The vertical drive of a coating head runs in an upright channel, 80 mm wide for the first 38 mm from its back and 66 mm wide from there to its front at 70 mm; this part closes the channel's upper end and carries the ball screw's support and, on top, the motor's plate. From the back and the middle plane, the channel's end has M4 threads at 7 and 31 mm, 33.5 mm to either side; the screw's axis is at 47 mm, and its support comes from below with a 34 mm pilot, 17 mm long, and four M4 screws on a 42 mm circle. The motor's plate needs M4 threads at 41 and 64 mm, 25 mm to either side, and a cover strip, 40 x 1.52 mm, ends flush with the front on two M3 screws. If the drive runs down on to its buffers, the support pushes up with the drive's peak of 2550 N; 60 a year.

The plate has to hold the screw's axis true and resist being prised off. It repeats the channel's stepped outline in 12 mm aluminium 6061, milled and anodised. The two inside corners have 3.5 mm radii, so that an end mill can cut them.

The 34 mm seat is bored right through, because the pilot is longer than the plate is thick. It is chamfered at both mouths.

The 2550 N act in front of all four fixing screws, so the plate tips about its back edge. Counted on the front pair alone, each screw takes 2550 x 47 / 31 / 2 = 1930 N, which M4 carries easily. Just in front of that pair the holes leave about 40 mm of the width, which bends with 2550 x 15 / (40 x 12² / 6) = 40 MPa, far below what 6061-T6 bears.

The fixing screws' heads are sunk 4.5 mm, so that the motor's plate can lie flat. A recess 40.5 mm wide and as deep as the strip is thick takes the strip flush.

The model, in OpenSCAD:

```openscad
// Lift top plate.

$fn = 96;
eps = 0.01;

PITCH = 0.5;  // M3
CLEARANCE = 4.5;  // M4
COUNTERBORE = 8;  // M4
LEAD_IN = 0.5;  // chamfer at the mouth of each seat
SHEET = 1.52;  // thickness of the cover strip
LIFT_W = 80;
LIFT_STEP = 38;
LIFT_NOSE_W = 66;
LIFT_DEPTH = 70;
LIFT_INSIDE = 54;
LIFT_AXIS = 47;
LIFT_WALL_Y = (LIFT_W + LIFT_INSIDE) / 4;
LIFT_END_SCREWS = [7, 31];
LIFT_END_T = 12;
LIFT_END_R = 3.5;
FK_PILOT = 34;
FK_BOLTS = 42 / 2 * cos(45);  // FK10
STRIP_W = 40;
STRIP_SCREW_Y = 10;
TOP_SCREWS = [-6, 17];  // from the screw's axis
TOP_SCREW_Y = 25;

// A through hole up from z = 0.
module bore(d, depth) {
    translate([0, 0, -eps]) cylinder(d = d, h = depth + 2 * eps);
}

// Blind tapped holes for screws that go in so far: the thread runs on 1.5 pitches, the drill 2 more.
module tap(m, engaged) {
    core = (m - PITCH) / 2;
    thread = engaged + 1.5 * PITCH;
    deep = thread + 2 * PITCH;
    rotate_extrude()
        polygon([[0, eps], [m / 2, eps], [m / 2, -thread], [core, -thread],
                 [core, -deep], [0, -deep - 0.6 * core]]);
}

// Reamed or bored hole, H7, with a lead-in at either end.
module seat(d, depth) {
    mouth = d / 2 + LEAD_IN + eps;
    rotate_extrude()
        polygon([[0, -eps], [mouth, -eps], [d / 2, LEAD_IN],
                 [d / 2, depth - LEAD_IN], [mouth, depth + eps], [0, depth + eps]]);
}

// Clearance hole for a screw, counterbored by head.
module clear(through, head) {
    bore(CLEARANCE, through);
    translate([0, 0, through - head]) cylinder(d = COUNTERBORE, h = head + eps);
}

// The stepped outline of the lift's body and of the plates at its ends; corner: the radius in the steps.
module lift_outline(corner) {
    offset(r = -corner) offset(delta = corner) union() {
        translate([0, -LIFT_W / 2]) square([LIFT_STEP, LIFT_W]);
        translate([0, -LIFT_NOSE_W / 2]) square([LIFT_DEPTH, LIFT_NOSE_W]);
    }
}

// The plate with the seat for the support's pilot, and the recess and threads for the cover strip.
module lift_end(seat_d) {
    difference() {
        linear_extrude(LIFT_END_T) lift_outline(LIFT_END_R);
        translate([LIFT_DEPTH - SHEET, -STRIP_W / 2 - 0.25, -eps])
            cube([SHEET + eps, STRIP_W + 0.5, LIFT_END_T + 2 * eps]);
        translate([LIFT_AXIS, 0, 0]) seat(seat_d, LIFT_END_T);
        for (side = [-1, 1])
            translate([LIFT_DEPTH - SHEET, side * STRIP_SCREW_Y, LIFT_END_T / 2])
                rotate([0, 90, 0]) tap(3, 3.5);
    }
}

difference() {
    lift_end(FK_PILOT);
    for (x = LIFT_END_SCREWS, side = [-1, 1])
        translate([x, side * LIFT_WALL_Y, 0]) clear(LIFT_END_T, head = 4.5);
    translate([LIFT_AXIS, 0, 0]) {  // M4
        for (x = [-FK_BOLTS, FK_BOLTS], y = [-FK_BOLTS, FK_BOLTS])
            translate([x, y, 0]) bore(4, LIFT_END_T);
        for (x = TOP_SCREWS, side = [-1, 1])
            translate([x, side * TOP_SCREW_Y, 0]) bore(4, LIFT_END_T);
    }
}
```
